On the side away from the tilt motor, a drone's camera turns in a bearing, and this arm ties that bearing to the cross bar behind. Datum: the tilt axis; x outward from the camera's middle, y rearward, z up with the camera level; mm.

The bearing is 6 x 10 x 2.5 and lies from x 12.5 to 15. The camera's side is at x 12. Its two leads, 1 and 1.2 thick, come out through the bearing's bore and must run back unseen and into the bar, through a window 3 high at the axis' height.

The bar's flat front is at y 15.7; two 1.4 mm screws, 5 long, come through its 1.05 wall at x 14.5, z ±3.3. A peg on the camera, 5.4 to 6.6 above the axis when the camera is level, from y 0 to 1.3 and reaching x 13.9, must be stopped at 25° up and 95° down against 5 mN m. Landing loads stay under 1 N. We build 30,000 aircraft a year, one arm in each.

Loads are tiny here; the leads shape the part. I make it a hollow drum with a hollow arm, both open toward the camera, so the leads turn inside the drum and lie in the arm. An injection mould that opens along the tilt axis forms it in ABS, with 1 mm walls; only the pilot holes in its end need a slide.

The drum is 16 mm across, and its floor lies at x 17, 2 mm beyond the bearing, which is the room for the leads to bend. Four ribs seat the bearing in a 10.06 mm bore against a step, with a lead-in at the mouth. Glue fills the 0.06 mm of play and holds it. A full ring would close off the leads' way.

Two of the ribs also stop the peg. At 6 mm from the axis, 5 mN m is only 0.8 N.

The arm is 12.4 mm high. Its end is solid over 4.6 mm, with two 1.1 mm pilot holes right through and a 2.4 mm slot between them for the leads. The drum's outer face carries a small round boss.

CAD program (CadQuery, mm):

```python
"""Idler yoke arm. Here z points down, so with the camera level its peg stands on the -z side."""

import math
import cadquery as cq

DRAFT = 1.5
PITCH_Y = -73.2
DRUM_D, DRUM_X, DRUM_W, DRUM_BOSS_D, DRUM_BOSS_H = 16, 12.5, 5.5, 6, 1.3
YOKE_H = 12.4
YOKE_W = 4.6
BRIDGE_Y = -57.5
FINE_PILOT = 1.1
IDLER_BEARING = (6, 10, 2.5)
IDLER_RIBS = (-45, -191, -255, -320)
YOKE_SCREWS = [(14.5, 3.3), (14.5, -3.3)]


def slope(degrees):
    return math.tan(math.radians(degrees))


def block(y0, y1, width, start, end, draft):
    """The rectangle at start, drawn to end with its sides leaning in by the draft."""
    lean = 2 * (end - start) * slope(draft)
    return (
        cq.Workplane("YZ", origin=(start, (y0 + y1) / 2, 0))
        .rect(y1 - y0, width)
        .workplane(offset=end - start)
        .rect(y1 - y0 - lean, width - lean)
        .loft(ruled=True)
    )


def post(diameter, start, end, draft=0):
    """A round boss or core pin that has its diameter at start and tapers toward end."""
    radius = diameter / 2
    tip = radius - (end - start) * slope(draft)
    return (
        cq.Workplane("XY")
        .polyline([(start, 0), (start, radius), (end, tip), (end, 0)])
        .close()
        .revolve(360, (0, 0, 0), (1, 0, 0))
    )


def yoke_arm_form(depth=0.0, bevel=0.0):
    """Drum and arm about the pitch axis, on the +x side, open toward the camera."""
    start = DRUM_X - depth
    drum = post(DRUM_D - 2 * depth, start, start + DRUM_W, DRAFT)
    if bevel:
        drum = drum.faces(">X").edges().chamfer(bevel)
    arm = block(0, BRIDGE_Y - PITCH_Y - 4.6 * depth, YOKE_H - 2 * depth, start, start + YOKE_W, DRAFT)
    return drum.union(arm)


def yoke_arm():
    """The arm without its ribs and bearing bore."""
    length, face = BRIDGE_Y - PITCH_Y, DRUM_X + DRUM_W
    end_wall = cq.Workplane("YZ", origin=(DRUM_X, length - 0.5, 0)).rect(1, YOKE_H - 0.8).extrude(3.6)
    boss = post(DRUM_BOSS_D, face, face + DRUM_BOSS_H, 4).faces(">X").edges().fillet(0.4)
    arm = yoke_arm_form(bevel=0.5).union(end_wall).union(boss).cut(yoke_arm_form(1))

    # cable way and pilot holes in the end
    cable_way = cq.Workplane("YZ", origin=(DRUM_X - 1, length - 2.5, 0)).rect(7, 2.4).extrude(3.6)
    pilots = (
        cq.Workplane("XZ", origin=(0, length + 1, 0))
        .pushPoints(YOKE_SCREWS)
        .circle(FINE_PILOT / 2)
        .extrude(6)
    )
    return arm.cut(cable_way).cut(pilots)


def make_idler_yoke_arm():
    floor = DRUM_X + DRUM_W - 1
    arm = yoke_arm()

    # four ribs seat the bearing against a step; two of them stop the camera's peg
    rib = block(IDLER_BEARING[1] / 2 - 0.6, DRUM_D / 2 - 0.6, 1.3, DRUM_X, floor + 0.2, -0.6)
    for angle in IDLER_RIBS:
        arm = arm.union(rib.rotate((0, 0, 0), (1, 0, 0), angle))

    bore = post(IDLER_BEARING[1] + 0.06, DRUM_X - 1, DRUM_X + IDLER_BEARING[2])
    lead_in = post(IDLER_BEARING[1] + 0.8, DRUM_X - 0.1, DRUM_X + 0.5, 45)
    return arm.cut(bore).cut(lead_in)


result = make_idler_yoke_arm()
```
